A 750 kVA transformer loses 8.2 kW into its oil, and the rear wall of its tank, 200 a year, has to pass most of that to the outside air without a fan while the top oil stays within 60 K of it. The wall fits between end plates 1,268 mm apart, is 1,550 high, and is lapped from outside by 12 at top and bottom; behind it there is room for 540, and flat ties carry the end plates' pull. It is tested at 50 kPa, upright bars 6 mm square and 1,260 long can be welded at mid-height inside any oil passage at 130 and 260 from the wall's inner face, it stands in rain, and only two of our welders may make leak-tight seams.

A flat wall of this size has only 2 m², so the surface must come from depth. The wall is pleated from S235 coil into 27 fins, 390 deep and 1,520 high: 27 × 2 × 0.39 × 1.52 = 32 m². With an estimated 184 W/K for the whole tank, the mean oil rise is 8,200/184 = 45 K. The top oil is estimated at 56 K, only 4 K inside the limit. Both are still to be tested.

Pleating one sheet means that flanks and tips have no seams. Only the fins' upper and lower ends are welded shut, which spares the certified welders.

The fins are 45 apart and 9 thick, so 36 mm stay open for rising air. Inside, the oil has a 6 mm passage, which the square bars just fill. The passage is 1,517 high, so the bars stop about 128 short of each end, and the oil passes round them to the outer part of the fin.

The sheet is 1.5 thick. Between supports a flank spans about 126: 0.05 × 126²/(2 × 1.5²) = 176 MPa with clamped edges. Above and below the fins a flat rim of 15 takes the 12 mm lap.

The model, in CadQuery:

```python
"""Fin wall."""

import cadquery as cq

TANK_L = 1280
TANK_T = 6
ROOM_L = TANK_L - 2 * TANK_T
FIN_T, FIN_GAP, FIN_DEPTH, FIN_PITCH, FINS, FIN_H, FIN_RIM = 1.5, 6, 390, 45, 27, 1550, 15

fins = cq.Workplane("XZ", origin=(0, 0, FIN_H / 2)).rarray(FIN_PITCH, 1, FINS, 1)
outsides = fins.rect(FIN_GAP + 2 * FIN_T, FIN_H - 2 * FIN_RIM).extrude(-FIN_DEPTH)
gaps = fins.rect(FIN_GAP, FIN_H - 2 * (FIN_RIM + FIN_T)).extrude(-(FIN_DEPTH - FIN_T), combine=False)

wall = (
    cq.Workplane("XY")
    .box(ROOM_L, FIN_T, FIN_H, centered=(True, False, False))
    .union(outsides)
    .cut(gaps)
)

result = wall
```
